The crank chamber of a helium cold head is open at the back and needs a removable cover, 300 a year. Measure from the joint plane, positive into the chamber.

The case offers a Ø92 bore and a V rim: Ø133, 3.5 mm thick at its edge, with a back that slopes 20° down to a Ø120 hub. A 3 mm O-ring lies in the case's face between Ø92 and Ø100. A V-band clamp straddles the case's rim and the cover's; its segments reach in to Ø123 and 8.5 mm to either side of the joint.

An acetal steady, Ø52 × 37.7 mm, stands on the middle of the cover. Its free end must lie at +42.7 mm. Its M5 screw comes from inside the chamber and reaches 7.5 mm beyond the steady's foot.

Helium rests at 16 bar and pushes the cover off with 12.6 kN. The cover comes off at every overhaul.

A plain disc that holds 16 bar, repeats the case's rim and carries the steady can be turned from S355 bar in one piece, with no weld to leak.

The rim is Ø133, 3.5 mm at the edge and sloped 20°, so the clamp wedges both rims evenly. Behind it the hub is Ø120, which leaves the segments 1.5 mm to draw inward.

The plate is 10 mm thick, and 9.5 mm under the letters on its back. Taken as 9.5 mm throughout and freely supported at Ø126 with pressure over all of it, it sees 1.24 × 1.6 × 63² / 9.5² = 87 MPa, against a yield of 295 MPa for bar this thick.

A Ø91.9 spigot centres the cover in the Ø92 bore. It is 5 mm high because the steady's foot must stand at 42.7 − 37.7 = 5 mm.

The M5 hole is blind, 9 mm deep in 15 mm of metal, so the screw opens no path for helium. Paint keeps the steel from rusting. It stops at the rim's edge: the joint face stays bare for the O-ring, and the spigot because a coat would fill its 0.05 mm of play a side.

The head's helium couplings seal themselves, so the 16 bar stays inside when the hoses are off. With a bare back, nothing would warn a fitter of the 12.6 kN behind the cover. So the back carries a warning in capitals over 5 mm high: let the helium out at the return coupling before loosening the clamp. It is engraved 0.5 mm deep, to stay legible under the paint.

CAD program (CadQuery, mm):

```python
"""Rear cover. z = 0 is the joint plane; +z points out of the chamber, opposite to the brief's measure."""

from math import radians, tan
import cadquery as cq

PLAY = 0.05  # on radius, between the spigot and the case's bore
EDGE = 0.5
RIM_R = 66.5
RIM_TIP = 3.5
RIM_ANGLE = 20
CAN_D = 120
CHAMBER_D = 92
LID_T, LID_SPIGOT = 10, 5
STEADY_TAP = 9
WARNING = ["WARNING", "16 BAR INSIDE", "LET HELIUM OUT AT", "RETURN COUPLING", "BEFORE LOOSENING", "CLAMP"]
LETTER, LETTER_DEPTH, LINE_PITCH = 8, 0.5, 13  # font size: its capitals are about 0.7 of this high


def flank(r):
    """The thickness of a V rim at this radius."""
    return RIM_TIP + (RIM_R - r) * tan(radians(RIM_ANGLE))


lid = (
    cq.Workplane("XZ")
    .polyline([
        (0, 0),
        (RIM_R, 0),
        (RIM_R, RIM_TIP),
        (CAN_D / 2, flank(CAN_D / 2)),
        (CAN_D / 2, LID_T),
        (0, LID_T),
    ])
    .close()
    .revolve(360, (0, 0, 0), (0, 1, 0))
    .faces(">Z").edges().chamfer(EDGE)
)

spigot = (
    cq.Workplane("XY", origin=(0, 0, -LID_SPIGOT))
    .circle((CHAMBER_D - 2 * PLAY) / 2)
    .extrude(LID_SPIGOT)
    .faces("<Z").edges().chamfer(EDGE)
)

steady_hole = (
    cq.Workplane("XY", origin=(0, 0, -LID_SPIGOT))
    .circle(5 / 2)
    .extrude(STEADY_TAP)
)

# The warning is engraved in the back, where whoever loosens the clamp can read it
for i, line in enumerate(WARNING):
    y = ((len(WARNING) - 1) / 2 - i) * LINE_PITCH
    lid = lid.cut(
        cq.Workplane("XY", origin=(0, y, LID_T - LETTER_DEPTH))
        .text(line, LETTER, LETTER_DEPTH)
    )

result = lid.union(spigot).cut(steady_hole)
```
